Carries a rover's battery and power units so that they can be wired on the bench and lowered in. Datum: x from mid-length, y from the middle, mm.

- Rests on two cross tubes at x ±204; M8 at y ±138, in a welded frame with scatter
- Room: x -363 to 306, y ±167
- Battery, 14 kg, centred at x 175: M5 at (128, ±139), (245, ±139), (59.5, ±60), (290.5, ±60)
- Units, 2.6 kg together, on M4. Two drivers at (-287, ±82), 128 x 70 pattern. Pairs along x: contactor (-318, 0), 68 apart; bus bar (-212, 0), 96; fuse block (-105, 0), 66; chopper (-135, -88), 110; converters (-5, 0) and (-5, ±90), 78
- Drivers and chopper shed heat into it
- All screws go in from above
- Damp air. Five a year

Heat and weight both point to aluminium. A sheet of 5052, 1.9 mm thick, folds without cracking and spreads the warmth of drivers and chopper over its whole area.

Flat, it would sag and shake where it overhangs the rear tube by 158 mm. A 20 mm rim folded up on each long side raises its second moment of area from about 175 to 8200 mm4. It is 663 mm long and 306 mm wide, which leaves about 15 mm to the wall on each side for lowering it in.

Laser cutting puts every hole in place in one setting. Since screws come only from above, the unit and battery points are holes for pressed nuts, 5.4 mm for M4 and 6.4 mm for M5. The four M8 holes are 10 mm, to take up the scatter of the welded tubes.

The part in CadQuery (millimetres):

```python
"""Equipment tray. Carries battery and power parts, and spreads the heat of drivers and chopper."""

import cadquery as cq

FLOOR_TUBE_X = 204
SHELL_R = 2.5
CLINCH_HOLE = {3: 4.2, 4: 5.4, 5: 6.4, 6: 8.7}
COARSE = {6: 7, 8: 10}  # clearance holes that take up a weldment's scatter
TRAY_T, TRAY_X0, TRAY_X1, TRAY_Y, TRAY_RIM, TRAY_BOLT_Y = 1.9, -362, 301, 153, 20, 138
BATTERY_X = 175
BATTERY_L = 200
STRAP_XS = (128, 245)
STRAP_SCREW_Y = 139
STRAP_GAP = 0.5
CHOCK_SCREW_X = 15
CHOCK_SCREW_Y = 60
DRIVER_AT = (-287, 82)
DRIVER_SCREWS = (128, 70)
CONTACTOR_X = -318
CONTACTOR_SCREWS = 68
BAR_X = -212
BAR_SCREWS = 96
CHOPPER_AT = (-135, -88)
CHOPPER_SCREWS = 110
FUSE_BLOCK_AT = (-105, 0)
FUSE_BLOCK_SCREWS = 66
CONVERTER_SCREWS = 78
CONVERTER_ATS = ((-5, 90), (-5, 0), (-5, -90))  # 19, 12 and 5 V
SIDES = (1, -1)


def grid(size, centre=(0, 0)):
    return [(centre[0] + i * size[0] / 2, centre[1] + j * size[1] / 2) for i in SIDES for j in SIDES]


def pair(centre, span):
    return [(centre[0] + way * span / 2, centre[1]) for way in SIDES]


DRIVER_ATS = [(DRIVER_AT[0], side * DRIVER_AT[1]) for side in SIDES]
TRAY_BOLTS = grid((2 * FLOOR_TUBE_X, 2 * TRAY_BOLT_Y))
STRAP_SCREWS = [(x, side * STRAP_SCREW_Y) for x in STRAP_XS for side in SIDES]
CHOCK_SCREWS = grid((BATTERY_L + 2 * (STRAP_GAP + CHOCK_SCREW_X), 2 * CHOCK_SCREW_Y), (BATTERY_X, 0))
TRAY_SCREWS = [*[p for at in DRIVER_ATS for p in grid(DRIVER_SCREWS, at)], *pair((CONTACTOR_X, 0), CONTACTOR_SCREWS), *pair((BAR_X, 0), BAR_SCREWS),
               *pair(FUSE_BLOCK_AT, FUSE_BLOCK_SCREWS), *pair(CHOPPER_AT, CHOPPER_SCREWS), *[p for at in CONVERTER_ATS for p in pair(at, CONVERTER_SCREWS)]]
x0 = TRAY_X0
x1 = TRAY_X1
half = TRAY_Y
rim = TRAY_RIM
holes = ((TRAY_BOLTS, COARSE[8]), (STRAP_SCREWS + CHOCK_SCREWS, CLINCH_HOLE[5]), (TRAY_SCREWS, CLINCH_HOLE[4]))

inside = (
    cq.Workplane("XY", origin=(x0, 0, 0))
    .box(x1 - x0, 2 * (half - TRAY_T), rim - TRAY_T, centered=(False, True, False))
    .edges("|X and <Z")
    .fillet(SHELL_R)
)
tray = (
    cq.Workplane("XY", origin=(x0, 0, -TRAY_T))
    .box(x1 - x0, 2 * half, rim, centered=(False, True, False))
    .edges("|X and <Z")
    .fillet(SHELL_R + TRAY_T)
    .cut(inside)
)
for places, d in holes:
    tray = tray.cut(cq.Workplane("XY").pushPoints(places).circle(d / 2).extrude(-TRAY_T))

result = tray
```
